Upper plate of a six-rotor aircraft's body. Datum: body centre, y aft.
- Six arm brackets below, at 0°, 60° and so on from x: M3 threads at radii 129 and 151, 16.75 to each side. Each pushes inward with 360 N.
- A 6 mm wide latch on each bracket's centre line swings up through the plate, from radius 122 outward.
- Twelve M3 posts: radius 143.5, 46 to each side of the bearings 30°, 90° and so on. Side walls 110 long stand 150 from the centre.
- Computer on M3 mounts, 150 × 144.
- Cable duct, 92 × 73, rises through the middle.
- Battery and its hatch slide out aft, the hatch only 0.3 under the plate. The battery's two leads, each 6 thick, rise at (-33, 120); rubber edge channel, 1 thick, keeps them off the plate's edge. Its socket, 14 × 27, is at (-106, 28).
- Antenna, 44 across, at (0, 170): three M2.5 threads on a 26 circle.
- Cable passages at (-110, -54), (-132, -31), (96, 92); switch lead at (-105, -83); cable hood's screws at (-124, -54), (-96.5, -54).
- 60 a year.

The plate ties six brackets together and is otherwise a map of openings, so I laser-cut it from 2 mm 6061 and paint it. The outline follows the side walls: twelve sides, the long ones 150 mm from the centre.

Each latch gets a 7 mm slot from radius 117 out to the edge. A 144 × 124 mm window lets the cable duct through and leaves 45 mm of sheet between itself and the latch slots on the x axis, to carry the arms' push. The battery's leads need a slot that is open aft, 12 mm wide, so that pack and leads slide out together.

The antenna lies beyond the edge, so the sheet grows a tongue 48 mm wide. Its three holes are countersunk from below, because the battery's hatch passes 0.3 mm below and a raised head would catch it. Cable passages are 12 mm, for standard rubber grommets.

The part in CadQuery (millimetres):

```python
"""Top deck."""

import math
import cadquery as cq

M25_CLEAR = 2.9
M3_CLEAR = 3.4
M25_SINK = 5.6
ARMS = [60 * k for k in range(6)]  # bearings from +x
SIDES = [30 + a for a in ARMS]
DECK_T = 2
SIDE_R, SIDE_W = 150, 110  # distance and length of a long side
PANEL_T = 2.5
POST, POST_SPAN = 8, 92
POST_R = SIDE_R - PANEL_T - POST / 2
PUCK_SCREWS = 26
REAR_PUCK_R = 170
TONGUE_W = 48
BRACKET_HOLE_Y = 16.75
BRACKET_TOP_HOLES = (129, 151)
LATCH_W = 6
LATCH_TAIL = 122
THUMB_H = 5
BATTERY_LEAD_AT, LEAD_SLOT = (-33, 120), (12, 60, 5)
LEAD_SLOT_AT = (BATTERY_LEAD_AT[0], BATTERY_LEAD_AT[1] + 18)
DECK_WINDOW = (144, 124, 12)  # under the computer; the cable duct rises through it
SOCKET_AT = (-106, 28)
SOCKET = (14, 27, 27)
SWITCH_AT = (-105, -83)
LOOP_HOLE = (-132, -31)
PUCK_HOLE = (96, 92)
GROMMET_HOLE = 12
BOX_MOUNTS = (150, 144)
HOOD_SCREWS = [(-124, -54), (-96.5, -54)]
HOOD_HOLE = (-110, -54)


def sin(a):
    return math.sin(math.radians(a))


def cos(a):
    return math.cos(math.radians(a))


def turned(a, x, y=0):
    """The point x, y turned by a about the origin."""
    return x * cos(a) - y * sin(a), x * sin(a) + y * cos(a)


def corners(w, h):
    return [(x * w / 2, y * h / 2) for x in (-1, 1) for y in (-1, 1)]


def circle_of(pcd, count, start=0):
    return [turned(start + 360 * k / count, pcd / 2) for k in range(count)]


def rounded(w, h, r, at=(0, 0)):
    """A deck-thick block with rounded corners, centred on a point."""
    return cq.Workplane("XY").center(*at).rect(w, h).extrude(DECK_T).edges("|Z").fillet(r)


DECK_CORNERS = [turned(a, SIDE_R, t * SIDE_W / 2) for a in SIDES for t in (-1, 1)]
POST_SPOTS = [turned(a, POST_R, t * POST_SPAN / 2) for a in SIDES for t in (-1, 1)]
TOP_SPOTS = [turned(a, r, t * BRACKET_HOLE_Y) for a in ARMS for r in BRACKET_TOP_HOLES for t in (-1, 1)]
REAR_PUCK_SPOTS = [(x, REAR_PUCK_R + y) for x, y in circle_of(PUCK_SCREWS, 3, 90)]

tongue = (
    cq.Workplane("XY")
    .center(0, SIDE_R)
    .slot2D(2 * (REAR_PUCK_R - SIDE_R) + TONGUE_W, TONGUE_W, 90)
    .extrude(DECK_T)
)
deck = cq.Workplane("XY").polyline(DECK_CORNERS).close().extrude(DECK_T).union(tongue)

latch_slot = rounded(50, LATCH_W + 1, 1, (LATCH_TAIL - THUMB_H + 25, 0))
for a in ARMS:
    deck = deck.cut(latch_slot.rotate((0, 0, 0), (0, 0, 1), a))  # the latches lie in these

deck = (
    deck.cut(rounded(*DECK_WINDOW))
    .cut(rounded(*LEAD_SLOT, LEAD_SLOT_AT))  # the battery's leads slide in here
    .cut(rounded(SOCKET[0] + 2, SOCKET[1] + 2, 2, SOCKET_AT))
)

deck = (
    deck.copyWorkplane(cq.Workplane("XY"))
    .pushPoints(POST_SPOTS + TOP_SPOTS + corners(*BOX_MOUNTS) + HOOD_SCREWS)
    .circle(M3_CLEAR / 2)
    .cutBlind(DECK_T)
    .copyWorkplane(cq.Workplane("XY"))
    .pushPoints([HOOD_HOLE, LOOP_HOLE, PUCK_HOLE])
    .circle(GROMMET_HOLE / 2)
    .cutBlind(DECK_T)
    .copyWorkplane(cq.Workplane("XY"))
    .pushPoints([SWITCH_AT])
    .circle(7 / 2)
    .cutBlind(DECK_T)
)

# hatch and battery slide past under these heads
result = (
    deck.copyWorkplane(cq.Workplane("YX"))  # seen from below, so y comes first
    .pushPoints([(y, x) for x, y in REAR_PUCK_SPOTS])
    .cskHole(M25_CLEAR, M25_SINK, 90)
)
```
